A pool cleaner must weigh only a few newtons under water to climb walls, so four of these pieces, 120,000 a year, each have to displace at least 100 cm³ down to 3 m of depth. Each sits over a central post, 11 mm across at its top and 11.8 mm level with the piece's underside, which ends 38 mm above that underside and takes a screw with an 18 mm washer. Two ribs, 2.1 mm thick, carry it from below, 26 mm to either side of the post; they reach 8 mm above the underside and run from 12 mm on one side of the post's axis to 3 mm on the other, and the neighbours leave a space 36 mm wide, 90 mm long and 47 mm high.

The room is small, so the block fills most of it: 33 x 86 x 46 mm, with rounded corners and 1.5° of draft. After all cut-outs it displaces about 114 cm³, or 1.1 N of lift less its own small weight.

It is closed-cell foam, expanded in a shut mould. The closed cells keep water out at depth, and the mould gives every hole and slot without cutting. But 3 m of water adds 0.3 bar, which can squeeze a soft foam by up to 22%, to about 89 cm³. So the foam must be stiff: expanded polypropylene of 60 g/l, which shrinks by far less than the 12% that can be spared.

A tapered hole, 11.4 mm at its narrow end, passes over the post. Above it a 19 mm recess, 8 mm deep, takes the washer and the screw's head. The foam under the washer is 38 mm high, like the post, so the screw tightens on the post and can't crush the block.

Two slots, 3.2 mm wide and 8 mm deep, fit over the ribs, so the float can't turn about its single screw.

The model, in CadQuery:

```python
"""Float."""

import math
import cadquery as cq

DRAFT = 1  # degrees, in the holes and slots; the outer walls have 1.5
FLOAT_SIZE, FLOAT_RIB_Y, FLOAT_SINK = (33, 86, 46), 26, 8  # four floats of 114 cm3 leave 3.4 N of weight in water, between the axles


def lean(height, draft=DRAFT):
    return abs(height) * math.tan(math.radians(draft))


def oblong(x, y, r, inset=0):
    return cq.Sketch().rect(x - 2 * inset, y - 2 * inset).vertices().fillet(r - inset)


FLOAT_GRIP = FLOAT_SIZE[2] - FLOAT_SINK

x, y, z = FLOAT_SIZE
block = (
    cq.Workplane("XY")
    .placeSketch(
        oblong(x, y, 6),
        oblong(x, y, 6, lean(z, 1.5)).moved(cq.Location((0, 0, z))),
    )
    .loft(ruled=True)
    .faces(">Z")
    .edges()
    .fillet(3)
)

holes = (
    cq.Workplane("XZ")
    .polyline(
        [
            (0, 0),
            (11.4 / 2 + lean(FLOAT_GRIP), 0),
            (11.4 / 2, FLOAT_GRIP),
            (19 / 2, FLOAT_GRIP),
            (19 / 2 + lean(FLOAT_SINK), z),
            (0, z),
        ]
    )
    .close()
    .revolve(360, (0, 0), (0, 1))
)

slots = (
    cq.Workplane("XY")
    .pushPoints([(-4.5, side * FLOAT_RIB_Y) for side in (-1, 1)])
    .rect(18, 3.2)
    .extrude(FLOAT_SINK, taper=DRAFT)
)

result = block.cut(holes).cut(slots)
```
